- Front ledge of a wafer saw, for the keypad and for the hood to close on.
- Datums: the water pan's front wall, its rim, and the machine's middle. The pan is 496 mm wide and 112 high.
- Two rails, 18 × 4 mm, lie against that wall, middles 10.5 and 60 mm below the rim. The apron hangs on them; flat plates close its ends.
- Keypad: a 290 × 98 mm bezel glued on top, centred 83 mm right and 75 mm forward. Its body, 277 × 80 mm, hangs through. A 6 mm cable leaves downward in a 12 mm bush, 180 mm right and 11 forward.
- Hood seal: glued on top, 16 to 24 mm forward, from 246 mm left to 39 right. Hand force on it: 40 N.
- The front panel below reaches 21 mm forward, 5 mm under the pan.
- Splashed; 200 a year.

One sheet of 1.5 mm 304 wraps round top, front and underside, so no seam lies where water drips and the keypad's back is covered from below. It is laser cut, folded and rolled, which needs no press tool, and passivated after its ends are welded in.

The top is level with the pan's rim and reaches 145 mm forward. The seal and the bezel take the first 124 mm. The front edge is rolled to 18 mm inside radius, and its curve begins at 125.5 mm, so the bezel lies flat. The opening of 278 × 81 mm leaves the keypad's body 0.5 mm all round and the bezel at least 6 mm to be glued on.

The underside slopes back to a flat strip 23 mm deep, which covers the front panel's top edge and has the 12 mm hole for the cable's bush.

The top rests on the upper rail, 16 mm behind the seal's middle.

The top has no opening but the keypad's, which the bezel covers. Even an open 3 mm hole would let splashes into the apron, which can run out at the floor's back edge, behind the front panel.

The model, in CadQuery:

```python
"""Apron.

x runs right from the machine's middle, y back, and z up from the floor.
The pan's front wall is at y = -280, and its rim at z = 850.
"""

import cadquery as cq

front = -280
skin = 1.5
case_half = 248
pan_floor = 738
rim_z = 850
apron_front, apron_chin, apron_heel = -425, 794, -303
keypad_at = (83, -355)
keypad_well = (277, 80)
keypad_way = (180, -291)
keypad_way_d = 12

# The bends of the sheet (y, z), each with its inside radius
apron_bends = [
    ((apron_front, rim_z), 18),
    ((apron_front, apron_chin), 12),
    ((apron_heel, pan_floor), skin),
]


def section(end):
    """The closed section of the apron, up to y = end."""
    corners = [(end, rim_z), *[corner for corner, _ in apron_bends], (end, pan_floor)]
    return cq.Workplane("YZ", origin=(-case_half, 0, 0)).polyline(corners).close()


def round_bends(body, extra=0):
    """Rounds the long edges at the bends."""
    for (y, z), radius in apron_bends:
        body = body.edges(cq.selectors.NearestToPointSelector((0, y, z))).fillet(radius + extra)
    return body


# Folded sheet, open at the back, toward the pan, and at both ends
outside = round_bends(section(front).extrude(2 * case_half), skin)
inside = round_bends(
    section(front + 2 * skin).offset2D(-skin, "intersection").extrude(2 * case_half)
)
apron = outside.cut(inside)

# Keypad opening
keypad_opening = (
    cq.Workplane("XY", origin=(*keypad_at, rim_z - skin))
    .rect(keypad_well[0] + 1, keypad_well[1] + 1)
    .extrude(skin)
    .edges("|Z")
    .fillet(2)
)

# Hole in the floor, for the cable's bush
keypad_way_hole = (
    cq.Workplane("XY", origin=(*keypad_way, pan_floor)).circle(keypad_way_d / 2).extrude(skin)
)

result = apron.cut(keypad_opening).cut(keypad_way_hole)
```
